A 170 kW diesel stands on the open deck of a tunnel machine, under dripping water and small stones. Two equal parts, joined along the crown, cover it.

- Datum: deck top, on the engine's centre line, at mid-length of the cover.
- Engine: up to 480 mm to each side and 1,100 mm high, from 1,130 mm on one side of the datum to 750 on the other.
- Deck threads: M10, 668 mm from the centre line, at −1,100, 0 and 1,100 mm along it.
- Neighbouring units begin 750 mm from the centre line.
- Cooling air for about 100 kW of heat must get through the sides.
- The joined cover is lifted off for service.
- Twelve a year.

A single sheet over the whole engine would be 3.8 m wide before folding, so the cover is split at the crown. Both halves are then the same piece: 3 mm S235, laser cut and folded.

The side stands 620 mm from the centre and rises to 1,150. A sloped shoulder leads to the flat crown at 1,300, which leaves 200 mm above the engine. An 80 mm foot turns outwards to three 11 mm holes over the deck's threads, and ends at 700, clear of the neighbours.

Air enters by 32 slots of 28 × 420 mm, which is 0.38 m² a side. Carrying off 100 kW with 30 K of warming takes about 2.8 m³/s, or 3.7 m/s through both sides. The wall stands on the uncut uprights, three of 120 mm between the slots and one of 180 mm at each end; the 42 mm strips between the slot rows only tie them together. The half is 2,400 long and weighs about 100 kg, a hoist job.

The joined cover weighs about 200 kg, and the slots' 3 mm edges would cut a sling. So each half has two 13.5 mm holes in the crown, 400 mm from the centre line and 700 mm to either side of mid-length, for M12 lifting eyes. The deck's designer is asked for the four eyes, each with a nut and a 100 × 100 × 5 mm steel plate under the sheet. Sheet, plate and nut take 18.8 mm of the eye's 20.5 mm shank; with an 8 mm plate it would not fill the nut. The eyes stay in, with their rings turned to the middle, and cover the holes against drips.

A four-leg sling with legs of 1.2 m or more pulls the eyes at less than 45° from upright. Even if two of them carry everything, each takes about 140 kg of the 240 it may. As the cover hangs, its feet swing in by about 60 mm, which leaves about 80 to the engine; they are pushed out over their threads as it lands.

CAD program (CadQuery, mm):

```python
"""Hood half, from the deck's top at mid-length: X runs out from the engine's centre line, Y up and Z along it."""

import cadquery as cq

Z = cq.Vector(0, 0, 1)
CLEAR = {4: 4.5, 5: 5.5, 6: 6.6, 8: 9, 10: 11, 12: 13.5, 16: 17.5, 20: 22, 24: 26}
HOOD_PATH = [(700, 1.5), (620, 1.5), (620, 1150), (470, 1300), (0, 1300)]
HOOD_L = 2400
HOOD_T = 3
HOOD_BOLTS = [(s * 668, y) for s in (-1, 1) for y in (-1100, 0, 1100)]
HOOD_EYES = [(400, y) for y in (-700, 700)]  # M12 lifting eyes in the crown, each with a plate under the sheet


def outline(*corners):
    """A closed sketch through corners (x, y) or (x, y, fillet radius)."""
    points = [c[:2] for c in corners]
    sketch = cq.Sketch().polygon(points + points[:1])
    for corner in corners:
        if len(corner) == 3:
            nearest = cq.selectors.NearestToPointSelector((*corner[:2], 0))
            sketch = sketch.reset().vertices(nearest).fillet(corner[2])
    return sketch.reset()


def bend_radius(thickness):
    return (1.5 if thickness <= 10 else 2.5) * thickness


def folded(path, thickness):
    """The edge of a sheet that is folded along a mid line."""
    points = [cq.Vector(*p) for p in path]
    ways = [(b - a).normalized() for a, b in zip(points, points[1:])]
    faces = {1: [], -1: []}
    for point, before, after in zip(points, ways[:1] + ways, ways + ways[-1:]):
        mitre, turn = Z.cross(before + after) * (1 / (1 + before.dot(after))), before.cross(after).z
        for side, corners in faces.items():
            corner = point + mitre * (side * thickness / 2)
            radius = [bend_radius(thickness) + thickness * (turn * side < 0)] if abs(turn) > 1e-6 else []
            corners.append((corner.x, corner.y, *radius))
    return outline(*faces[-1], *reversed(faces[1]))


def holes(diameter, points, height):
    """Drills for the level sheet whose mid plane is at this height."""
    return (
        cq.Workplane("XZ", origin=(0, height, 0))
        .pushPoints(points)
        .circle(diameter / 2)
        .extrude(HOOD_T, both=True)
    )


louvres = (
    cq.Workplane("YZ", origin=(HOOD_PATH[1][0], 700, 0))
    .rarray(70, 540, 8, 4)
    .rect(28, 420)
    .extrude(HOOD_T, both=True)
)

result = (
    cq.Workplane("XY")
    .placeSketch(folded(HOOD_PATH, HOOD_T))
    .extrude(HOOD_L / 2, both=True)
    .cut(louvres)
    .cut(holes(CLEAR[10], [hole for hole in HOOD_BOLTS if hole[0] > 0], HOOD_PATH[0][1]))
    .cut(holes(CLEAR[12], HOOD_EYES, HOOD_PATH[-1][1]))
)
```
